In a desktop arm a rod is driven by a pin that a motor's crank holds at one end only. This part holds the pin's other end, 52 mm from the shoulder axis, and turns freely on a 5 mm steel tube on that axis. The arm's two cheeks stand on the tube with inner faces 11.1 mm either side of the middle plane. The pin is a 5.94 mm bush, to be gripped between 6 and 10.4 mm on the near side of that plane. The rod runs just beyond the plane on the far side, and its edge comes within 7.7 mm of the shoulder axis. If the arm jams, the pin pulls or pushes with up to 80 N along the line to the axis. Make 100 a year.

Because it turns freely on the tube, the part carries force only along its length: 80 N over the section beside the pin, (18.6 - 5.9) x 4.4 mm, is 1.4 MPa. Strength is easy. Keeping the pin square is the real task.

So the 4.4 mm plate gets a hub 20.8 mm long that nearly fills the space between the cheeks, with 0.7 mm left at each end. Its 5.1 mm bore bears on 20 mm between the lead-ins, so it can tilt by 0.1 / 20, which moves the pin by 0.26 mm at most. The hub is 12 mm across, and the rod passes it with 1.7 mm to spare.

The plate tapers from an 11 mm radius at the hub to 9.3 mm at the pin. I print it in PLA, flat, with the hub upward. The bore is drilled to size, and the pin's seat is reamed to 5.9 mm for a press fit, with a lead-in on the side where the bush enters.

The model, in CadQuery:

```python
"""Idler crank. The z axis is the shoulder axis; z = 0 lies 10.4 mm to the near side of the arm's middle plane, and z points to the far side."""

from math import acos, cos, degrees, radians, sin
import cadquery as cq

CRANK_L = 52
T = 4.4  # every flat link
FORE_IN = 6
FORE_OUT = FORE_IN + T
BUSH_SEAT_D = 5.9
LEAD_IN = 0.4
AXLE_D = 5
AXLE_EYE_D = AXLE_D + 0.1
CRANK_EYE_R = 9.3
IDLER_ROOT_R = 11
IDLER_HUB_L = 2 * FORE_OUT
UPPER_SPACER_D = 12


def along(origin, angle, u, v=0):
    """The point u along and v to the left of a line from origin."""
    a = radians(angle)
    return (origin[0] + u * cos(a) - v * sin(a), origin[1] + u * sin(a) + v * cos(a))


O = (0, 0)


def bore(d, length):
    """A through hole from z = 0 upward, with a lead-in at each mouth."""
    r = d / 2
    return (
        cq.Workplane("XZ")
        .polyline([(0, 0), (r + LEAD_IN, 0), (r, LEAD_IN), (r, length - LEAD_IN), (r + LEAD_IN, length), (0, length)])
        .close()
        .revolve(360, (0, 0, 0), (0, 1, 0))
    )


def socket(d, depth):
    """A flat-ended hole from z = 0 upward, with a lead-in at that mouth only."""
    r = d / 2
    return (
        cq.Workplane("XZ")
        .polyline([(0, 0), (r + LEAD_IN, 0), (r, LEAD_IN), (r, depth), (0, depth)])
        .close()
        .revolve(360, (0, 0, 0), (0, 1, 0))
    )


def tapered(length, r0, r1):
    """Two circles on the x axis and their tangents."""
    a = degrees(acos((r0 - r1) / length))
    return (
        cq.Workplane("XY")
        .moveTo(*along(O, a, r0))
        .threePointArc((-r0, 0), along(O, -a, r0))
        .lineTo(*along((length, 0), -a, r1))
        .threePointArc((length + r1, 0), along((length, 0), a, r1))
        .close()
    )


crank = (
    tapered(CRANK_L, IDLER_ROOT_R, CRANK_EYE_R)
    .extrude(T)
    .union(cq.Workplane("XY").circle(UPPER_SPACER_D / 2).extrude(IDLER_HUB_L))
    .cut(bore(AXLE_EYE_D, IDLER_HUB_L))
    .cut(socket(BUSH_SEAT_D, T).rotate((0, 0, 0), (1, 0, 0), 180).translate((CRANK_L, 0, T)))
)

result = crank
```
